Air leaves a robot's dust bin through a wide window and has to reach a fan that lies flat behind it. Design the duct's upper part, which also carries the fan. x is forward, y left, z up from the robot's centre on the floor.

- Bin bay: wall at x = −60.6 at z = 24, leaning back 1.5° upward; window y = −66 to 3, z = 25 to 55. Leave 1 mm for a foam seal.
- Chassis: floor at z = 14.5. It will carry a wall up to z = 24 under your outline, with a tongue 2 mm higher inside.
- Fan: 135 g, inlet of 30 at (−116, −19), underside at z = 39 on a foam ring squeezed to 2 mm. Three lugs at radius 35.5, at 25°, 180° and 335° from x.

Room: z up to 60, x to −157, y up to 14.5. Toward −y you have −72 beside the bay as far back as x = −69, −40 from x = −77 to −130, and −47 behind that. Two things take the rear corners: the chassis's round wall, 158 from the centre, and another duct's screw lug, 7.4 wide, at (−146, 10). Suction is 5,000 Pa. 100,000 a year.

The duct has to be tall at the bin and flat under the fan. I take it up to z = 57.5 beside the bay and drop it to z = 37 behind x = −79, which is where the fan's foam ring needs its face. A wing reaches out beside the bay, so air comes from the window's whole width.

The chassis floor closes the bottom. This makes the duct an open shell that draws straight off its core, in ABS with 2 mm walls. The mouth is open down to the rim, so the core forms it too and no slide is needed. The front face leans 1.5° with the bay, for an even seal.

Under the fan about 41 × 20 = 820 mm² is open. The two front posts take about 2 × 6 × 5 = 60 mm² of it, which leaves 760 mm², about as much as the 755 mm² of the 31 mm hole above. Suction pulls the low roof down with about 0.005 × 76 × 45 = 17 N.

Three posts rise 2 mm above the roof to the fan's lugs, and reach down inside for screw depth. Three ears at the rim hold the duct to the chassis.

The part in CadQuery (millimetres):

```python
"""Intake duct."""

from math import cos, degrees, hypot, radians, sin, tan
import cadquery as cq

WALL = 2.0
DRAFT = 1.0
LEAST_DRAFT = 0.55
PILOT, CLEAR, BOSS = 2.3, 3.2, 6.4  # for 2.9 thread-forming screws
CORNER_R = 1.0
BLADE_TAPER = 3.2
DECK_Z = 78.0
EAR_T = 2.5
BAY_X = (-60.0, 10.0)
BAY_LEAN = 1.5
INTAKE_Y = (-66.0, 3.0)
INTAKE_Z = (25.0, 55.0)
FAN_AT = (-116.0, -19.0)
FAN_Z = 39.0
FAN_EAR_R = 35.5
FAN_EARS = (25, 180, 335)
PLENUM_Z, PLENUM_TOP, PLENUM_HALF, PLENUM_WING = 24.0, 37.0, 19.5, (-77.0, -69.0)  # the wing's rear wall: x at its root and at its tip
PLENUM_SCREWS = [(-72.0, 10.5), (-122.0, 10.5), (-136.0, -43.0)]


def polar(r, angle, about=(0, 0)):
    return about[0] + r * cos(radians(angle)), about[1] + r * sin(radians(angle))


def rise(angle):
    return tan(radians(angle))


def cone(d0, d1, z0, z1, at=(0, 0)):
    return cq.Solid.makeCone(d0 / 2, d1 / 2, abs(z1 - z0), cq.Vector(*at, z0), cq.Vector(0, 0, 1 if z1 > z0 else -1))


def post(d, z0, z1, at=(0, 0), draft=DRAFT):
    """A drafted post from its root z0 to its tip z1, where it measures d."""
    return cone(d + 2 * abs(z1 - z0) * rise(draft), d, z0, z1, at)


def sharp_edges(body):
    """The edges at which two faces meet at an angle."""
    faces = body.faces().vals()

    def kinked(edge):
        middle = edge.positionAt(0.5)
        normals = [face.normalAt(middle) for face in faces if any(edge.isSame(other) for other in face.Edges())]
        return len(normals) == 2 and degrees(normals[0].getAngle(normals[1])) > 10

    return body.edges().filter(kinked)


def pilot(d, mouth, floor, at):
    """The drafted hole for a thread-forming screw, which measures d 3 mm in."""
    return cone(d + 6 * rise(LEAST_DRAFT), d - 2 * (abs(floor - mouth) - 3) * rise(LEAST_DRAFT), mouth, floor, at)


FAN_SCREWS = [polar(FAN_EAR_R, a, FAN_AT) for a in FAN_EARS]


def plenum(grow=0.0):
    """The outline of the intake duct, with a wing that gathers the air from the whole width of the bin's window."""
    front, rear = BAY_X[0] - WALL - 1 + (DECK_Z - PLENUM_Z) * rise(BAY_LEAN), FAN_AT[0] - FAN_EAR_R - 4
    tip, low, high = INTAKE_Y[0] - 3.5, FAN_AT[1] - PLENUM_HALF, INTAKE_Y[1] + 3.5
    points = [(front, tip), (front, high), (rear + 18, high), (rear, FAN_AT[1] + 6), (rear, FAN_AT[1] - 6), (rear + 16, low), (PLENUM_WING[0], low), (PLENUM_WING[1], tip)]
    outline = cq.Wire.makePolygon([cq.Vector(x, y, PLENUM_Z) for x, y in points], close=True)
    corner = min(outline.Vertices(), key=lambda v: hypot(v.X - PLENUM_WING[0], v.Y - low))
    outline = outline.fillet2D(3, [corner])
    return outline.offset2D(grow, "intersection")[0] if grow else outline


def intake_body(t):
    """The intake duct, t inside its outer skin: tall at the bin, low under the fan."""
    body = (
        cq.Workplane("XY", origin=(0, 0, PLENUM_Z))
        .add(plenum(-t))
        .toPending()
        .extrude(INTAKE_Z[1] + 2.5 - t - PLENUM_Z, taper=BAY_LEAN)
    )
    floor = PLENUM_TOP - t
    step = (
        cq.Workplane("XZ")
        .polyline([(-200, floor), (-79 + t - (70 - floor) * rise(BAY_LEAN), floor), (-79 + t, 70), (-200, 70)])
        .close()
        .extrude(100, both=True)
        .faces("<Z").edges(">X")
        .fillet(CORNER_R + t)
    )
    body = body.cut(step)
    if t == WALL:
        body = sharp_edges(body).filter(lambda edge: edge.Center().z > PLENUM_Z + 1).fillet(CORNER_R)
    return body


def intake_mouth():
    x, y = (BAY_X[0] - 7.2, -55), INTAKE_Y
    return (
        cq.Workplane("XY", origin=(sum(x) / 2, sum(y) / 2, PLENUM_Z))
        .rect(x[1] - x[0], y[1] - y[0])
        .extrude(INTAKE_Z[1] - PLENUM_Z, taper=BLADE_TAPER)
    )


def make_intake_duct():
    part = intake_body(0)
    for x, y in PLENUM_SCREWS:
        ear = (
            cq.Workplane("XY", origin=(x, (y + FAN_AT[1]) / 2, PLENUM_Z))
            .slot2D(abs(y - FAN_AT[1]) + 7.4, 7.4, 90)
            .extrude(EAR_T, taper=DRAFT)
        )
        part = part.union(ear)
    part = part.cut(intake_body(WALL)).cut(intake_mouth())
    for at in FAN_SCREWS:
        for z in (FAN_Z, PLENUM_TOP - 7):
            part = part.union(cq.Workplane(obj=post(BOSS - 0.6, PLENUM_TOP - 1, z, at)))
    for at in FAN_SCREWS:
        part = part.cut(cq.Workplane(obj=pilot(PILOT, FAN_Z, PLENUM_TOP - 5.8, at)))
    screw_holes = cq.Workplane("XY", origin=(0, 0, PLENUM_Z)).pushPoints(PLENUM_SCREWS).circle(CLEAR / 2).extrude(EAR_T)
    fan_hole = cq.Workplane("XY", origin=(*FAN_AT, PLENUM_TOP - WALL)).circle(31 / 2).extrude(WALL)
    return part.cut(screw_holes).cut(fan_hole)


result = make_intake_duct()
```
